The main plate of a small racing quadcopter. Four arms are clamped against its underside, and circuit boards and posts stand on top. 400 a year.

Datum: the centre of the board screws' square, x sideways, y to the rear, in mm.

- Arms: 4 thick, leaving diagonally. Two M3 screws hold each, at (±5.5, ±14) and (±14, ±5.5). Each arm's end, 117 from the centre, lifts with 14 N. A 2 mm brace plate lies under the arms' roots, held by the same screws, with a 10 mm hole at its centre.
- Boards: four M3 screws at (±15.25, ±15.25).
- All these screws are driven from below, with no access to the top once the boards are in.
- Eight posts, 5 across, each held by an M3 screw from below: (±11, −69), (±13, −38), (±13, 38), (±11, 67).
- The lowest board loses about 15 W and needs air from beneath.
- Wires are tied down between the rear posts.
- Hard landings, grass and dust. Low mass matters.

The screws turn from below with nothing to hold on top, so their threads must be captive in the plate. I choose press nuts and knurled threaded spacers. The nuts need a ductile metal, which rules out carbon laminate: the plate is 2 mm 6061-T6, drilled, routed and anodised.

All twelve of these holes are 4.2 mm, the size that both fasteners ask. The posts' holes are 3.2 mm for M3 clearance.

The outline follows the loads. It is 42 mm wide over the arm roots, to support each arm far out and shorten its lever. Between the front and rear arms it narrows to about 33 mm, which still leaves 4.9 mm from a press nut's centre to the edge. It is 34 mm wide at the middle posts and 30 mm at the ends, so every post's axis has at least 4 mm of plate round it.

An 18 mm window in the centre lets air reach the board. The brace plate's 10 mm hole below it is narrower, so the air gets 79 mm² and not the window's 254; a wider window here would bring no more. The board's temperature at full load is still to be measured. Two slots, 6 × 2.5 mm, take a cable tie at the tail.

The part in CadQuery (millimetres):

```python
"""Lower deck. z = 0 is its underside, where the arms lie."""

import math

import cadquery as cq

CORNERS = [(-1, 1), (-1, -1), (1, -1), (1, 1)]  # rear right, front right, front left, rear left
PLATE_T = 2
M3_CLEAR = 3.2
CLINCH_SHANK = 4.2
NOSE_POST, MID_POST, TAIL_POST = (11, -69), (13, 38), (11, 67)
POSTS = [(s * x, y) for x, y in (NOSE_POST, (MID_POST[0], -MID_POST[1]), MID_POST, TAIL_POST) for s in (-1, 1)]
STACK = 30.5  # standard flight stack: four M3 on a square
STACK_HOLES = [(sx * STACK / 2, sy * STACK / 2) for sx, sy in CORNERS]
ROOT_PAIR = [(5.5, 14), (14, 5.5)]  # the two screws of an arm
ROOT_HOLES = [(sx * x, sy * y) for sx, sy in CORNERS for x, y in ROOT_PAIR]
NOSE_Y, TAIL_Y = -73, 71.5
POST_MARGIN = 4
LOBE_W, LOBE_FROM, LOBE_TO, LOBE_END = 42, 6.5, 20, 28
WAIST_W = 32  # leaves the press nuts over 4.8 to the edge
DECK_WINDOW = 18
SLOT_X, SLOT_Y, SLOT_L, SLOT_W = 3.5, 66.5, 6, 2.5  # for a cable tie


def rounded_outline(corners):
    """A closed outline through corners (x, y, radius)."""
    points = [cq.Vector(x, y) for x, y, _ in corners]
    outline = cq.Workplane("XY")
    for i, (_, _, r) in enumerate(corners):
        corner = points[i]
        back = (points[i - 1] - corner).normalized()
        ahead = (points[(i + 1) % len(points)] - corner).normalized()
        half_angle = back.getAngle(ahead) / 2
        start = corner + back * (r / math.tan(half_angle))
        middle = corner + (back + ahead).normalized() * (r / math.sin(half_angle) - r)
        end = corner + ahead * (r / math.tan(half_angle))
        outline = outline.lineTo(start.x, start.y) if i else outline.moveTo(start.x, start.y)
        outline = outline.threePointArc((middle.x, middle.y), (end.x, end.y))
    return outline.close()


def both_sides(half):
    return half + [(-x, y, r) for x, y, r in reversed(half)]


wide = MID_POST[0] + POST_MARGIN
lobe = [(LOBE_W / 2, LOBE_FROM, 3), (LOBE_W / 2, LOBE_TO, 5), (wide, LOBE_END, 8), (wide, MID_POST[1] + POST_MARGIN, 30)]
outline = rounded_outline(both_sides([
    (NOSE_POST[0] + POST_MARGIN, NOSE_Y, 3), *[(x, -y, r) for x, y, r in reversed(lobe)], (WAIST_W / 2, 0, 2), *lobe, (TAIL_POST[0] + POST_MARGIN, TAIL_Y, 3)]))

deck = (
    outline.extrude(PLATE_T)
    .faces(">Z").workplane(origin=(0, 0, PLATE_T))
    .pushPoints(POSTS).hole(M3_CLEAR)
    .pushPoints(ROOT_HOLES + STACK_HOLES).hole(CLINCH_SHANK)  # the size that press nuts and broaching standoffs ask
    .pushPoints([(0, 0)]).hole(DECK_WINDOW)
    .pushPoints([(-SLOT_X, SLOT_Y), (SLOT_X, SLOT_Y)]).slot2D(SLOT_L, SLOT_W, 90).cutThruAll()
)

result = deck
```
